- Holds the front of a heated barrel on its axis. The barrel grows about 1 mm lengthwise as it heats, and must be free to.
- Datum: the barrel's axis. The part grips a plain 44 mm diameter at about 230 °C.
- It bolts to the upright face of a cross tube, 30 mm high, centred 108 mm below the axis; M6 threads at 40 mm to each side.
- Seen along the axis, the barrel's 60 mm end is 12 mm before that face, and a 60 mm collar 4 mm beyond it.
- A hood leaves 70 mm to each side and 60 mm above the axis.
- Heater and sensor leads must pass below the barrel.
- Load: 100 N across the axis. The nozzle needs about 1 mm of adjustment.
- 12 a year.

Between end face and collar there is room for a flat plate on the tube's face, so that is all it is: 5 mm stainless steel, cut by laser. The barrel slides in a 44.4 mm hole, which leaves play when hot.

The cross tube should stay cool. A window 96 mm wide and 50 mm high leaves two legs of 14 x 5 mm, and the leads pass through it. With 150 K over the legs, stainless conducts 16 x 0.00014 x 150 / 0.05 = 6.7 W; mild steel would carry about three times that.

The legs still hold: 100 N sideways bends each to 50 x 25 / 163 = 8 MPa. The M6 bolts pass through 8 mm holes, which gives 1 mm of adjustment each way to centre the nozzle. The upper corners slope in toward the hole.

The part in CadQuery (millimetres):

```python
"""Barrel steady, drawn lying flat: z runs along the barrel's axis and y points up. AXIS_Z and FRAME_TOP are heights above the floor."""

import cadquery as cq

AXIS_Z = 925
FRAME = 30
FRAME_TOP = 832
HEAD_D = 44
STEADY_T, STEADY_HALF, STEADY_BOLT_Y, STEADY_HOLE = 5, 62, 40, 8  # its wide bolt holes let the nozzle be centred
HEAD_Z = FRAME_TOP - FRAME / 2
SIDES = (-1, 1)

half = [(STEADY_HALF, HEAD_Z - AXIS_Z - 13), (STEADY_HALF, -30), (28, 32)]
steady = (
    cq.Workplane("XY")
    .polyline(half + [(-y, z) for y, z in half[::-1]])
    .close()
    .extrude(STEADY_T)
    .edges("|Z")
    .fillet(6)
    .faces(">Z")
    .workplane(origin=(0, 0, 0))
    .hole(HEAD_D + 0.4)
    .pushPoints([(s * STEADY_BOLT_Y, HEAD_Z - AXIS_Z) for s in SIDES])
    .hole(STEADY_HOLE)
)

window = (
    cq.Workplane("XY", origin=(0, -85, 0))
    .box(2 * (STEADY_HALF - 14), 50, STEADY_T, centered=(True, False, False))
    .edges("|Z")
    .fillet(6)
)
steady = steady.cut(window)  # passes the leads, and little heat

result = steady
```
